At the nose of a racing quadcopter, a pair of posts holds a camera mount 25 mm above the floor plate. Their centres are 32 mm apart, and a pilot camera 22 mm wide looks out between them. Both plates are 1.5 mm thick and are fixed to each post by M3 x 6 screws along its axis, from below and from above; the lower screw is undone whenever a front arm is changed. At full throttle the mount presses down with 9.6 N, shared with a third support. The craft lives on damp grass, and 200 posts are needed a year.

The load is small: even all 9.6 N on one post gives under 1 MPa over the 12.6 mm² left round its thread. What sets the size is the thread and the view. A 5 mm round leaves 1 mm of wall outside an M3 thread, and 27 mm clear between the posts for the camera.

I saw it from 6061-T6 bar, face both ends to 25 mm, then drill and tap it in a collet. Each end is drilled 10 mm deep and threaded for 8 mm, which leaves 5 mm solid in the middle. The screws reach 4.5 mm in, one and a half diameters, which suits an aluminium thread that is opened often. The end edges are broken by 0.3 mm, and anodising protects it from the damp.

CAD program (OpenSCAD, mm):

```openscad
// Nose post.

$fn = 96;

THREAD = 3;
PITCH = 0.5;
POST_D = 5;
POST_L = 25;
POST_THREAD = 8;
POST_DRILLED = 10;
EDGE_BREAK = 0.3;
eps = 0.01;

module chamfered_post() {
    r = POST_D / 2;
    rotate_extrude()
        polygon([
            [0, 0],
            [r - EDGE_BREAK, 0],
            [r, EDGE_BREAK],
            [r, POST_L - EDGE_BREAK],
            [r - EDGE_BREAK, POST_L],
            [0, POST_L]
        ]);
}

// Opens at z = 0 and runs up along +z
module threaded_hole() {
    translate([0, 0, -eps]) {
        cylinder(h = POST_DRILLED + eps, d = THREAD - PITCH);
        cylinder(h = POST_THREAD + eps, d = THREAD);
    }
}

difference() {
    chamfered_post();
    // M3 in both ends
    translate([0, 0, POST_L]) rotate([180, 0, 0]) threaded_hole();
    threaded_hole();
}
```
